A toothed pulley for a linear axis, 600 a year. One turn must move the belt 150 mm.

- Belt: AT5, 16 mm wide, wrapped half round. Peak torque 8 N m, or 335 N at the belt, reversing, at 400 rpm.
- Shaft: 27.98 mm in diameter with an 8 x 7 x 18 mm parallel key that stands 3 mm out of it.
- Spacers of 31.5 mm outside diameter touch the hub 10 mm to each side of the middle.
- A steel guide flange on each side of the teeth: a ring 1.2 mm thick with a 40.2 mm hole. It must stay on for good and leave the belt at least 1 mm of side play in all.
- The pulley with its flanges turns in a pocket 26 mm wide.
- Price matters; so does positioning without backlash.

150 mm a turn is 30 teeth of 5 mm. AT5 toothed bar with 30 teeth is sold by length in aluminium, so I saw slices from it and turn only the bore and the sides. Half a turn keeps 15 teeth in mesh, and 335 / 15 = 22 N each is light. The grooves have the narrow gap for positioning drives, and the belt's tooth tips bear on their floors.

The toothed face is 18 mm wide, 2 mm more than the belt. The hub is 20 mm long and touches both spacers. On each side a 40 mm seat takes the flange, and a thin rim is rolled over it to 42 mm. That holds it without screws, for which there is little room.

The keyway is broached 3.3 mm deep. At 14 mm radius the key pushes with 570 N on 3 x 10 mm of straight flank, or 19 MPa, which the aluminium bears easily.

The model, in build123d:

```python
"""Pulley. Axis along z, keyway toward +x; both rims are rolled over the flanges."""

import math
from build123d import *

LEAD_IN = 0.5
TOOTH_FLANK = 25
TEETH, PULLEY_OUTSIDE, PULLEY_FACE = 30, 46.5, 18
GROOVE_FLOOR, GROOVE_DEPTH, GROOVE_CORNER, GROOVE_TIP = 2.6, 1.1, 0.4, 0.7
HUB_BORE, HUB_LENGTH = 28, 20
FLANGE_SEAT = 40
FLANGE_THICK = 1.21
RIM_INSIDE, RIM_OUTSIDE, RIM_THICK = 37, 42, 0.8  # rolled over the flange
HUB_KEY = (8, 7, 18)
HUB_KEY_HUB = 3.3


def tan(degrees):
    return math.tan(math.radians(degrees))


def toothed_section():
    """The section of AT5 toothed bar, with a groove on +x."""
    floor, mouth = PULLEY_OUTSIDE / 2 - GROOVE_DEPTH, GROOVE_FLOOR / 2 + GROOVE_DEPTH * tan(TOOTH_FLANK)
    with BuildSketch() as section:
        Circle(PULLEY_OUTSIDE / 2)
        with PolarLocations(floor, TEETH):
            Polygon((0, GROOVE_FLOOR / 2), (0, -GROOVE_FLOOR / 2), (GROOVE_DEPTH, -mouth), (GROOVE_DEPTH, mouth), align=None, mode=Mode.SUBTRACT)
        fillet(section.vertices().sort_by_distance((0, 0, 0))[:2 * TEETH], GROOVE_CORNER)
        fillet(section.vertices().sort_by_distance((0, 0, 0))[-2 * TEETH:], GROOVE_TIP)
    return section.sketch


seat = PULLEY_FACE / 2 + FLANGE_THICK
with BuildPart() as pulley:
    with BuildSketch(Plane.XZ):
        half = [(HUB_BORE / 2, HUB_LENGTH / 2 - LEAD_IN), (HUB_BORE / 2 + LEAD_IN, HUB_LENGTH / 2), (RIM_INSIDE / 2, HUB_LENGTH / 2),
                (RIM_INSIDE / 2, seat + RIM_THICK), (RIM_OUTSIDE / 2, seat + RIM_THICK), (RIM_OUTSIDE / 2, seat),
                (FLANGE_SEAT / 2, seat)]
        Polygon(*half, *[(r, -z) for r, z in reversed(half)], align=None)
    revolve(axis=Axis.Z)
    with BuildSketch():
        add(toothed_section())
        Circle(RIM_INSIDE / 2, mode=Mode.SUBTRACT)
    extrude(amount=PULLEY_FACE / 2, both=True)
    with BuildSketch():
        Rectangle(HUB_BORE / 2 + HUB_KEY_HUB, HUB_KEY[0], align=(Align.MIN, Align.CENTER))
    extrude(amount=HUB_LENGTH / 2, both=True, mode=Mode.SUBTRACT)

result = pulley.part
```
